The shaft of a pick-up roller, which turns at 200 rpm between two arms. Places are from its middle and alike on both sides.

- Bearings 6 x 13 x 5 sit in the arms from 57 to 62 mm out. Their inner rings turn with the shaft; the arms go on last, from the ends.
- Two gears, each 12 mm wide, stand from 42 to 54 mm out. Rubber bands stretched between them pull them inward. Their tooth gaps must line up, or the bands run askew.
- Standard set collars with an 8 mm bore, 8 mm wide, with M4 set screws, hold the gears from inside.
- One gear is driven with 0.13 N m; the other gets its torque through the shaft.
- A cube under the roller can push up with 15 N at the middle.
- One shaft a year, for dry floors.

The collars fix the diameter: 8 mm bright aluminium bar, used as it comes over most of the length. On 119 mm between the bearings' middles, 15 N gives 15 x 119 / 4 / 50.3 mm³ = 9 MPa and a sag of 0.04 mm, so steel would only add weight.

The ends are turned down to 6.006 mm, a slight press in the inner rings, because a ring that turns with its shaft would creep on a loose seat. The shoulders stand 0.2 mm short of each bearing, so the arms never squeeze the bearings against them.

From 33 mm outward to the shoulder, each side has a flat 1 mm deep. It drives the gear and gives the collar's screw a place to bite without raising a burr under the gear. Both flats face the same way and are milled in one set-up, and that lines up the gears.

The part in build123d (millimetres):

```python
"""Roller shaft."""

from build123d import *

ROLLER_BEARING = (6, 13, 5, 8.2)
TIGHT_JOURNAL_D = 6.006
WHEEL_X = 42
ROLLER_D = 8
ROLLER_FLAT = 3
COLLAR_W = 8
ARM_X = 57
LOW = (Align.MIN, Align.MIN)


def turned(*corners):
    """The half section of a round piece about Z, from corners (radius, z)."""
    with BuildSketch(Plane.XZ) as section:
        Polygon(*corners, align=None)
    return section.sketch


def span(u, v, plane=Plane.XY):
    """A rectangle from u[0] to u[1] and from v[0] to v[1]."""
    with BuildSketch(plane) as sketch:
        with Locations((min(u), min(v))):
            Rectangle(abs(u[1] - u[0]), abs(v[1] - v[0]), align=LOW)
    return sketch.sketch


ROLLER_SHOULDER = ARM_X - 0.2
ROLLER_END = ARM_X + ROLLER_BEARING[2]
FLAT_START = WHEEL_X - COLLAR_W - 1

r, j = ROLLER_D / 2, TIGHT_JOURNAL_D / 2
end = [(r, ROLLER_SHOULDER), (j, ROLLER_SHOULDER), (j, ROLLER_END - 0.4), (j - 0.4, ROLLER_END), (0, ROLLER_END)]
with BuildPart() as shaft:
    revolve(turned(*end, *[(a, -z) for a, z in reversed(end)]), Axis.Z)
    for s in (1, -1):  # flats for the wheels and the collars' screws
        extrude(span((ROLLER_FLAT, r), (-r, r), Plane.XY.offset(s * FLAT_START)), amount=s * (ROLLER_SHOULDER - FLAT_START), mode=Mode.SUBTRACT)

result = shaft.part
```
